This folding drone arm carries a rotor 70 mm from its hinge. In mm, from the rotor axis at the arm's lower rim, x outward: the hinge is at x −70, where a fixed 7 mm boss enters from below, z 2.7–5.1, and a 6.15 seat waits above z 10.3. The neck must pass under z 10.4. A sprung nose on the body, 0.6 wide, catches it open at 154° from +x and folded at 260°. There the neck's side meets a stop on the body, 5.05 from the neck's midline: the +y side when open, the −y side when folded. A 7 × 20 motor lies along the arm, axis z 5.6, front face x −10.2; it heats up. Its leads leave through the hinge. It drives a 15.8 gear below z 9.3, whose shaft runs in a 4 × 2 bush at z 10–12 that takes 0.46 N of lift. A 5.8 hub neck comes down to z 13.3. A cover closes the underside with 1.4 screws at (−11, ±6.1), (−38, 0) and (10.3, 0). Yearly: 100,000.

The arm is a channel open downward, moulded in ABS with 0.9 mm walls, because motor, gear and leads all go in from below and the mould then draws straight.

It is 10 mm wide and 12.2 high over the motor, and its top steps down to z 10.1 for the neck to clear the body. Bending is greatest there (0.46 N × 70 mm = 32 N·mm), and the neck also strikes the stops, so its side walls thicken to 1.9 mm.

The root is a hollow barrel of 10.4 mm with a 6 mm journal on top and a 3.6 mm bore for the leads. Two grooves, 0.75 mm deep, catch the sprung nose.

Two saddles seat the motor, and stop ribs leave it 0.1 mm at each end. Six slots above let heat out.

The bush presses into the pod's roof from below against a shoulder, so lift pushes it home.

The model, in FreeCAD:

```python
"""Rear left arm."""

import math
import FreeCAD as App
import Part
from FreeCAD import Vector

WALL = 0.9
PLATE = 1
DRAFT = 0.8
PLAY = 0.1
RUNNING = 0.15
FINE_PILOT = 1.1
FINE_BOSS = 3.2
PILOT_DEPTH = 4.8
ARM_LENGTH = 70
REAR_OPEN = 26
REAR_FOLDED = -80
ARM_HALF, ARM_TOP, ARM_BEVEL, NECK_LOW, NECK_TOP = 5, 12.2, 0.4, 2.8, 10.1
REAR_RAMP = (-44.5, -51)
REAR_STEP, STEP_SLOPE = (-50.5, -55.5), 25  # a step's ends: on the side that folds in, and on the other
POD_D, POD_TOP, POD_BLEND, CROWN_D, CROWN_TOP = 19.4, 12.8, 2.5, 17, 14.5
BULGE, BULGE_TOP = [(2, -9.3), (12.4, -5.8, 5), (12.4, 5.8, 5), (2, 9.3)], 7.4
POD_RIB_D, POD_RIB_R, POD_RIB_ANGLE, POD_RIB_TOP = 3.2, 9.3, 38, 11.8
EARS = [(-11, -6.1), (-11, 6.1), (-38, 0)]
EAR_D = 4.8
EAR_TOP = 4
LUG_TOP = 9.6
POD_SCREW, POD_BOSS_D, SEAM_X = (10.3, 0), 3, EARS[0][0] - EAR_D / 2  # outboard of the seam the cover lies under the arm's rim
VENT_FIRST, VENT_PITCH, VENT_ROWS, VENT_SIZE = -12.5, 5, 4.2, (2.8, 1.5)
BARREL_D = 10.4
BARREL_BORE = 7.15
JOURNAL_D = 6
WIRE_BORE = 3.6
NECK_WALL = 1.9
NECK_DEEP = 10
NECK_STIFF = 13
REAR_JOURNAL = 3
PIVOT_HEIGHT = 2.4
DETENT_DEPTH = 0.65
NOSE_LAND = 0.6
GENTLE_FLANK = 40
REAR_DETENT = (180, 50)  # the nose's heading from the hinge, and its steep flank
MOTOR_D = 7
MOTOR_LENGTH = 20
MOTOR_FACE = -10.2
MOTOR_Z = 5.6
SADDLES = (-15, -26.5)
BUSH_D = 4
BUSH_LENGTH = 2
BUSH_BOSS = 6.2
UPPER_BUSH = 10
SHAFT_D = 2
BUSH_PRESS = 0.04
HUB_NECK_D = 5.8
HUB_LOW = 13.3


def box(x0, x1, y0, y1):
    return [(x0, y0), (x1, y0), (x1, y1), (x0, y1)]


def polar(centre, radius, angle):
    return centre[0] + radius * math.cos(math.radians(angle)), centre[1] + radius * math.sin(math.radians(angle))


def anticlockwise(points):
    area = sum(a[0] * b[1] - a[1] * b[0] for a, b in zip(points, points[1:] + points[:1]))
    return points if area > 0 else points[::-1]


def inset(points, by):
    """The outline moved inward."""
    points, moved = anticlockwise(points), []
    for a, p, b in zip(points[-1:] + points, points, points[1:] + points[:1]):
        u = Vector(p[0] - a[0], p[1] - a[1], 0).normalize()
        v = Vector(b[0] - p[0], b[1] - p[1], 0).normalize()
        shift = Vector(-u.y - v.y, u.x + v.x, 0) * (by / (1 + u.dot(v)))
        radius = max(p[2] - math.copysign(1, u.cross(v).z) * by, 0.3) if p[2:] and p[2] else 0
        moved.append((p[0] + shift.x, p[1] + shift.y, radius))
    return moved


def outline(points, origin=Vector(0, 0, 0), x_dir=Vector(1, 0, 0), y_dir=Vector(0, 1, 0)):
    """A closed wire through the points (x, y, corner radius)."""
    points = anticlockwise(points)
    places = [origin + x_dir * p[0] + y_dir * p[1] for p in points]
    corners = []
    for a, p, b, point in zip(places[-1:] + places, places, places[1:] + places[:1], points):
        if point[2:] and point[2]:
            radius = point[2]
            back, ahead = (a - p).normalize(), (b - p).normalize()
            half = back.getAngle(ahead) / 2
            reach = radius / math.tan(half)
            middle = p + (back + ahead).normalize() * (radius / math.sin(half) - radius)
            corners.append((p + back * reach, middle, p + ahead * reach))
        else:
            corners.append((p,))
    edges = []
    for corner, following in zip(corners, corners[1:] + corners[:1]):
        if len(corner) == 3:
            edges.append(Part.Arc(*corner).toShape())
        edges.append(Part.LineSegment(corner[-1], following[0]).toShape())
    return Part.Wire(edges)


def lean(height, draft=DRAFT):
    return abs(height) * math.tan(math.radians(draft))


def prism(points, z0, z1, draft=DRAFT):
    """The outline at z0, drawn to z1 and narrowing by the draft."""
    base = outline(points, Vector(0, 0, z0))
    if draft:
        top = outline(inset(points, lean(z1 - z0, draft)), Vector(0, 0, z1))
        return Part.makeLoft([base, top], True, True)
    return Part.Face(base).extrude(Vector(0, 0, z1 - z0))


def across(points, half=90):
    """A side view, drawn through both ways."""
    return Part.Face(outline(points, Vector(0, -half, 0), y_dir=Vector(0, 0, 1))).extrude(Vector(0, 2 * half, 0))


def turned(profile, at=(0, 0)):
    """A half section (radius, z), revolved about an upright axis."""
    centre = Vector(at[0], at[1], 0)
    section = Part.Face(outline(profile, centre, Vector(0, 1, 0), Vector(0, 0, 1)))
    return section.revolve(centre, Vector(0, 0, 1), 360)


def post(at, d, z0, z1, draft=DRAFT):
    """A round boss, or the hole of a core pin: d at z0, narrowing toward z1."""
    return turned([(0, z0), (d / 2, z0), (d / 2 - lean(z1 - z0, draft), z1), (0, z1)], at)


def bore(at, d, z0, z1, lead=0.0, draft=0.0):
    """A hole from its mouth at z0, with a lead-in."""
    mouth = [(d / 2 + lead, z0), (d / 2, z0 + math.copysign(lead, z1 - z0))] if lead else [(d / 2, z0)]
    return turned([(0, z0), *mouth, (d / 2 - lean(z1 - z0, draft), z1), (0, z1)], at)


def pilot(at, d, z0, z1):
    """The cored hole for a tapping screw."""
    return bore(at, d + 0.04, z0, z1, 0.2, 0.6)


def about(centre, heading, points):
    """An outline given along a heading and to its left."""
    return [polar(polar(centre, u, heading), v, heading + 90) for u, v in points]


def nose_outline(tip, slack=(0, 0), deeper=0.0):
    """A detent's nose or groove about its hinge, with its land at the radius tip. Slack moves the steep and the gentle flank out."""
    _, steep = REAR_DETENT
    steep_side, gentle_side = ([(tip + rise, side * (NOSE_LAND / 2 + gap + rise / math.tan(math.radians(flank)))) for rise in (-deeper, 1)]
                               for side, flank, gap in zip((1, -1), (steep, GENTLE_FLANK), slack))
    return [*steep_side, *gentle_side[::-1]]


HINGE = (-ARM_LENGTH, 0)
COVER_END = -ARM_LENGTH + BARREL_D / 2 + 0.6


def arm_rim():
    """What lies under the arm's rim, seen from the side. The pod stands on the cover's plate."""
    start, end = REAR_RAMP
    return [(30, PLATE), (SEAM_X - RUNNING, PLATE), (SEAM_X - RUNNING - lean(PLATE, 3), 0),
            (start, 0), (end, NECK_LOW), (-90, NECK_LOW), (-90, -10), (30, -10)]


def pod_blend(top):
    """The coves between the arm's flanks and the pod."""
    y = ARM_HALF + POD_BLEND
    x = -math.sqrt((POD_D / 2 + POD_BLEND) ** 2 - y * y)
    blend = prism([(x, -y), (0, 0), (x, y)], 0, top, 0)
    for side in (1, -1):
        blend = blend.cut(post((x, side * y), 2 * POD_BLEND + PLAY, 0, top, -DRAFT))
    return blend


def arm_room():
    """The room for gear, motor and wires."""
    step = REAR_STEP[0] + 2
    room = post((0, 0), POD_D - 2 * WALL, 0, POD_TOP - WALL)
    room = room.fuse(prism(inset(BULGE, WALL), 0, BULGE_TOP - WALL))
    room = room.fuse(prism(box(step, -5, -ARM_HALF + WALL, ARM_HALF - WALL), 0, ARM_TOP - WALL))
    room = room.fuse(prism(box(COVER_END, step + 2, -ARM_HALF + WALL, ARM_HALF - WALL), 0, NECK_TOP - WALL))
    room = room.removeSplitter()
    for side in (1, -1):  # the neck's walls are thicker where they meet the stops
        for length, low in ((NECK_DEEP, NECK_LOW), (NECK_STIFF, NECK_LOW + PLATE + PLAY)):
            room = room.cut(prism(box(-ARM_LENGTH, length - ARM_LENGTH, side * (ARM_HALF - NECK_WALL), side * ARM_HALF), low, NECK_TOP, -DRAFT))
    return room


def left_arm():
    journal_top = NECK_TOP + REAR_JOURNAL
    inner = ARM_HALF - 0.6

    # ribs that seat and stop the motor
    motor = Part.makeCylinder(MOTOR_D / 2, MOTOR_LENGTH, Vector(MOTOR_FACE, 0, MOTOR_Z), Vector(-1, 0, 0))
    saddles = [prism(box(x - 0.5, x + 0.5, -inner, inner), MOTOR_Z + 1, ARM_TOP - 0.5, -0.6).cut(motor) for x in SADDLES]
    for x in (MOTOR_FACE + PLAY, MOTOR_FACE - MOTOR_LENGTH - PLAY - 1):
        saddles.append(prism(box(x, x + 1, -inner, inner), MOTOR_Z + 2.2, ARM_TOP - 0.5, -0.6))

    arm = prism(box(-ARM_LENGTH, -5, -ARM_HALF, ARM_HALF), 0, ARM_TOP)
    rims = [e for e in arm.Edges if e.CenterOfMass.z > ARM_TOP - 0.01 and abs(e.CenterOfMass.y) > 1]
    arm = arm.makeChamfer(ARM_BEVEL, rims)
    near, far = REAR_STEP
    slant = (near - far) / 2
    arm = arm.cut(prism([(-90, 2 * ARM_HALF), (far - slant, 2 * ARM_HALF), (near + slant, -2 * ARM_HALF), (-90, -2 * ARM_HALF)],
                        NECK_TOP, ARM_TOP + 1, -STEP_SLOPE))
    r, crown = POD_D / 2, CROWN_D / 2
    arm = arm.fuse(turned([(0, 0), (r, 0), (r - lean(POD_TOP), POD_TOP, 0.6), (crown + 0.1, POD_TOP), (crown, CROWN_TOP, 0.9), (0, CROWN_TOP)]))
    arm = arm.fuse(prism(BULGE, 0, BULGE_TOP))
    arm = arm.fuse(pod_blend(ARM_TOP - ARM_BEVEL)).removeSplitter()
    arm = arm.cut(across(arm_rim()))
    for side in (1, -1):
        arm = arm.fuse(turned([(0, BULGE_TOP - 0.5), (POD_RIB_D / 2, BULGE_TOP - 0.5), (POD_RIB_D / 2 - 0.15, POD_RIB_TOP, 0.6), (0, POD_RIB_TOP)],
                              polar((0, 0), POD_RIB_R, side * POD_RIB_ANGLE)))
    arm = arm.fuse(post(HINGE, BARREL_D, NECK_LOW, NECK_TOP, 0.6))
    arm = arm.fuse(turned([(0, NECK_TOP), (JOURNAL_D / 2, NECK_TOP), (JOURNAL_D / 2 - lean(journal_top - NECK_TOP, 0.6), journal_top - 0.3),
                           (JOURNAL_D / 2 - 0.3, journal_top), (0, journal_top)], HINGE))
    arm = arm.removeSplitter()
    arm = arm.cut(arm_room())

    # bearing seat and the hub's well
    arm = arm.cut(post((0, 0), CROWN_D - 2 * WALL, ARM_TOP - 1, CROWN_TOP - WALL - 0.1))
    arm = arm.fuse(turned([(0, UPPER_BUSH), (BUSH_BOSS / 2, UPPER_BUSH), (BUSH_BOSS / 2 + 0.05, ARM_TOP - 0.4), (4.4, ARM_TOP - 0.2),
                           (4.45, CROWN_TOP - 0.5), (0, CROWN_TOP - 0.5)]))
    arm = arm.cut(bore((0, 0), BUSH_D - BUSH_PRESS, UPPER_BUSH, UPPER_BUSH + BUSH_LENGTH, 0.3))
    arm = arm.cut(bore((0, 0), SHAFT_D + 0.6, UPPER_BUSH, CROWN_TOP))
    arm = arm.cut(bore((0, 0), HUB_NECK_D + 1, CROWN_TOP, HUB_LOW - 0.3))
    for saddle in saddles:
        arm = arm.fuse(saddle)
    arm = arm.removeSplitter()
    for at in EARS[:2]:
        arm = arm.fuse(turned([(0, EAR_TOP), (FINE_BOSS / 2, EAR_TOP), (FINE_BOSS / 2 - 0.08, LUG_TOP, 0.5), (0, LUG_TOP)], at))
        arm = arm.cut(post(at, EAR_D + 0.3, 0, EAR_TOP))
    arm = arm.fuse(post(EARS[2], FINE_BOSS, EAR_TOP, ARM_TOP - 0.5, -0.6))
    for at in EARS:
        arm = arm.cut(pilot(at, FINE_PILOT, EAR_TOP, EAR_TOP + 4.4))
    arm = arm.fuse(post(POD_SCREW, POD_BOSS_D, PLATE, BULGE_TOP - 0.5, -0.6))
    arm = arm.cut(pilot(POD_SCREW, FINE_PILOT, PLATE, PLATE + PILOT_DEPTH))

    end = VENT_SIZE[1] / 2
    reach = VENT_SIZE[0] / 2 - end
    slot = Part.Wire([
        Part.LineSegment(Vector(-reach, -end, 0), Vector(reach, -end, 0)).toShape(),
        Part.Arc(Vector(reach, -end, 0), Vector(reach + end, 0, 0), Vector(reach, end, 0)).toShape(),
        Part.LineSegment(Vector(reach, end, 0), Vector(-reach, end, 0)).toShape(),
        Part.Arc(Vector(-reach, end, 0), Vector(-reach - end, 0, 0), Vector(-reach, -end, 0)).toShape(),
    ])
    vent = Part.Face(slot).extrude(Vector(0, 0, WALL))
    for column in range(3):
        for side in (1, -1):
            arm = arm.cut(vent.translated(Vector(VENT_FIRST - column * VENT_PITCH, side * VENT_ROWS / 2, ARM_TOP - WALL)))

    # the hollow pivot and its two detent grooves
    arm = arm.cut(bore(HINGE, BARREL_BORE, NECK_LOW, NECK_LOW + PIVOT_HEIGHT + 0.2, 0.3, 0.6))
    arm = arm.cut(post(HINGE, BARREL_BORE - 0.1, NECK_LOW, NECK_TOP - 1.2))
    arm = arm.cut(bore(HINGE, WIRE_BORE, journal_top, NECK_LOW, 0, 0.6))
    arm = arm.cut(prism(box(-ARM_LENGTH, COVER_END + 1, -1.6, 1.6), NECK_LOW, NECK_TOP - 1.2))
    heading, _ = REAR_DETENT
    for turn, slack in ((REAR_OPEN, (0, RUNNING)), (REAR_FOLDED, (RUNNING, 0))):  # one flank bears, and presses the arm against its stop
        groove = about(HINGE, heading - turn, nose_outline(BARREL_D / 2 - DETENT_DEPTH, slack, PLAY))
        arm = arm.cut(prism(groove, NECK_LOW, NECK_TOP, 0))
    return arm.removeSplitter()


result = left_arm()
Part.show(result)
```
